- Hollow shaft that carries an encoder's code disc and bolts to the end of a servo motor's shaft.
- All distances run rearward from the motor shaft's end face.
- Motor shaft: 8 mm pilot bore, 6 deep, then an M4 thread from 6.5 to 16 deep. The bolt is an M4 × 35 with a 7 mm head.
- Two bearings, 12 bore and 5 wide, at 6.3 and 11.8, bonded on. The front one also gets a 12 mm circlip in front of it.
- Glass disc: 12.06 bore, front face at 20.3. It is read across a 0.2 mm gap, so it must run true.
- A circuit board with a 14 mm hole lies from 27.8 to 29.4. Behind it, a spanner must turn the shaft to zero and hold it while the bolt is tightened.
- A cover closes the space at 36.5.
- 3,000 r/min, negligible torque; 6,000 a year.

Everything here depends on running true, so it is a turned part. Pilot and bearing journal are cut in one chucking, and the disc's seat is then cut from a collet on that journal. Stainless 303 turns freely and will not rust under the disc.

The pilot is 7.98 mm across. The journal is 11.98 mm, which leaves room for adhesive, and ends at a 14.4 mm shoulder for the rear bearing. A 20 mm flange gives the glass a broad seat.

The bolt's head sits 12 mm down a 7.5 mm counterbore. From there the M4 × 35 reaches 12.7 mm into the motor shaft and holds in about 6 mm of thread.

The rear end stands through the board and carries two flats, 10 mm across and 3.5 mm long. They start 1.4 mm behind the board and leave a 1.25 mm wall round the counterbore.

CAD program (CadQuery, mm):

```python
"""Encoder shaft. With the rotor held at a pole, a spanner on its flats turns it to zero and holds it while the centre bolt is tightened.

Z points rearward, and its zero lies 4.3 behind the motor shaft's end face."""

import cadquery as cq

FLANGE_T = 12
SMALL_BEARING = (12, 21, 5)  # 6801
HOUSING_L = 127
HOUSING_END = -FLANGE_T - HOUSING_L
SHAFT_REAR = -146
PILOT_D = 8
PILOT_DEPTH = 6
REAR_T = 7
COVER_PILOT_H = 4
SPRING_T = 0.3
ENCODER_AT = HOUSING_END - REAR_T - COVER_PILOT_H - SPRING_T
CARRIER_LIP = 2
SHIM_T = 0.5
DISC_AT = 16
DISC_SEAT_D = 20
HUB_END, HUB_BORE, BOLT_SEAT, BOLT_SINK_D = 30, 4.3, 18, 7.5
HUB_FLATS, HUB_FLATS_L = 10, 3.5  # above the main board, for a spanner


def turned(*points):
    """A round piece from its half section, as (radius, z)."""
    return cq.Workplane("XZ").polyline(points).close().revolve(360, (0, 0, 0), (0, 1, 0))


HUB_SHOULDER = ENCODER_AT - SHAFT_REAR
HUB_TIP = HUB_SHOULDER - PILOT_DEPTH + 0.5
SMALL_BEARINGS_AT = (CARRIER_LIP, CARRIER_LIP + SMALL_BEARING[2] + SHIM_T)
HUB_BEARINGS_END = SMALL_BEARINGS_AT[1] + SMALL_BEARING[2]
SMALL_GROOVE_D, SMALL_GROOVE_W = 11.5, 1.1  # DIN 471
SMALL_JOURNAL = SMALL_BEARING[0] - 0.02  # the inner rings are bonded on, the front one under a weight of 20 N toward the shoulder, which preloads the pair back to back
HUB_FRONT = [(PILOT_D / 2 - 0.41, HUB_TIP), (PILOT_D / 2 - 0.01, HUB_TIP + 0.4), (PILOT_D / 2 - 0.01, HUB_SHOULDER), (SMALL_JOURNAL / 2 - 0.3, HUB_SHOULDER),
             (SMALL_JOURNAL / 2, HUB_SHOULDER + 0.5), (SMALL_JOURNAL / 2, HUB_BEARINGS_END), (7.2, HUB_BEARINGS_END), (7.2, DISC_AT - 2), (DISC_SEAT_D / 2, DISC_AT - 2),
             (DISC_SEAT_D / 2, DISC_AT)]
HUB_BACK = [(SMALL_BEARING[0] / 2, DISC_AT), (SMALL_BEARING[0] / 2, HUB_END - 0.3), (SMALL_BEARING[0] / 2 - 0.3, HUB_END)]

groove = (
    cq.Workplane("XY", origin=(0, 0, CARRIER_LIP))
    .circle(DISC_SEAT_D / 2)
    .circle(SMALL_GROOVE_D / 2)
    .extrude(-SMALL_GROOVE_W)
)
bolt_sink = cq.Workplane("XY", origin=(0, 0, HUB_END)).circle(BOLT_SINK_D / 2).extrude(BOLT_SEAT - HUB_END)
flats = (
    cq.Workplane("XY", origin=(0, 0, HUB_END))
    .rarray(1, HUB_FLATS + DISC_SEAT_D, 1, 2)
    .rect(2 * DISC_SEAT_D, DISC_SEAT_D)
    .extrude(-HUB_FLATS_L)
)

hub = (
    turned((HUB_BORE / 2, HUB_TIP), *HUB_FRONT, *HUB_BACK, (HUB_BORE / 2, HUB_END))
    .cut(groove)
    .cut(bolt_sink)
    .cut(flats)
)

result = hub
```
